Fitters reach a vehicle's conveyor chains through an opening in its low end housing. Please design the cover for it; we build 24 vehicles a year.

Count y inward from the housing's upright face and z up from the deck's underside. The opening is 870 wide about the middle. It begins at z = 70 on the face, runs over the edge at z = 200 and goes 154 up a 15° slope, which becomes level at y = 170, z = 245. Stop buttons with 40 mm heads stand on the slope at x = ±500.

M4 threads lie behind the face at x = 0 and ±420, z = 50. There are no others. One person takes the cover off, so it should be light and safe to grip. It must not gape at the top.

The opening goes round an edge, so the cover is one sheet with one bend that lies on both face and slope. I use 2 mm DC01, laser cut, brushed, bent and powder coated. It weighs about 5 kg.

At 910 wide it laps the opening by 20 mm at each side, and it ends 25 mm short of the button heads. It reaches to the top of the slope, another 20 mm of lap. On the face it runs down to z = 38, so that the three screws pass through solid sheet below the opening. Their holes are 5 mm, to allow for scatter in the welded housing.

With threads only at the foot, the top must close by shape. I set the bend 1.5 mm above the housing's edge and aim the sloping leg at the top of the slope, so it comes down on the housing at its upper end first. With that aim alone it would only just touch there: a bend 0.5° too open lifts that end by 1.5 mm, and the screw holes let the cover sink by only 0.5 mm. So I close the bend by 1°, from 104.4° between the legs to 103.4°, within ±0.5°. The upper end then presses on the housing, and the sheet springs by the 3 mm that this takes. The face leg bends with it, so the bend stands 1 to 2 mm off the housing's face, and the lap at the top loses as much.

The edges all round the sheet are broken by 0.3 mm on both faces for the hands that lift it. That alone would leave its four corners square and sharp, so they are rounded by 5 mm in the laser's outline.

CAD program (CadQuery, mm):

```python
"""Hood cover."""

import math
import cadquery as cq

SKIN = 2
COVER_HOLE = 5
EDGE_BREAK = 0.3  # cut edges that a hand meets are broken so far; blanks too large or heavy for the tumbler are brushed
HOOD_EAVE, HOOD_H, SLOPE = 200, 245, 15
HOOD_COVER_W, HOOD_COVER_Z, HOOD_COVER_RISE = 910, 38, 1.5  # lies on the hood's face and slope, and its bend stands so far over the eave
HOOD_COVER_CLOSE = 1  # degrees by which its bend is closed, so that its upper end presses on the hood; drawn as bent, before it springs
HOOD_COVER_R = 5  # of its corners, for the hands that lift it
FACE_SCREW_X, FACE_SCREW_Z = (-420, 0, 420), 50


def rise(run):
    return run * math.tan(math.radians(SLOPE))


bend = HOOD_EAVE + HOOD_COVER_RISE
leg_y, leg_z = SKIN + (HOOD_H - HOOD_EAVE) / rise(1), HOOD_H - bend
leg = math.hypot(leg_y, leg_z)
angle = math.atan2(leg_z, leg_y) - math.radians(HOOD_COVER_CLOSE)
end_y, end_z = leg * math.cos(angle), bend + leg * math.sin(angle)
outer_bend = bend + SKIN * math.cos(angle) / (1 + math.sin(angle))

cover = (
    cq.Workplane("YZ")
    .polyline([
        (0, HOOD_COVER_Z),
        (0, bend),
        (end_y, end_z),
        (end_y - SKIN * math.sin(angle), end_z + SKIN * math.cos(angle)),
        (-SKIN, outer_bend),
        (-SKIN, HOOD_COVER_Z),
    ])
    .close()
    .extrude(HOOD_COVER_W / 2, both=True)
)

# the bend, to an inside radius of the sheet's thickness
cover = cover.edges(cq.selectors.NearestToPointSelector((0, 0, bend))).fillet(SKIN)
cover = cover.edges(cq.selectors.NearestToPointSelector((0, -SKIN, outer_bend))).fillet(2 * SKIN)

# the shortest edges are those across the sheet, at its corners
cover = cover.edges().filter(lambda e: abs(e.Length() - SKIN) < 0.001).fillet(HOOD_COVER_R)

# the outline on both faces: longer than the edges across the sheet, shorter than the lines of the bend
cover = (
    cover.edges()
    .filter(lambda e: SKIN + 0.001 < e.Length() < HOOD_COVER_W - 0.001)
    .chamfer(EDGE_BREAK)
)

screw_holes = (
    cq.Workplane("XZ")
    .pushPoints([(x, FACE_SCREW_Z) for x in FACE_SCREW_X])
    .circle(COVER_HOLE / 2)
    .extrude(2 * SKIN, both=True)
)

result = cover.cut(screw_holes)
```
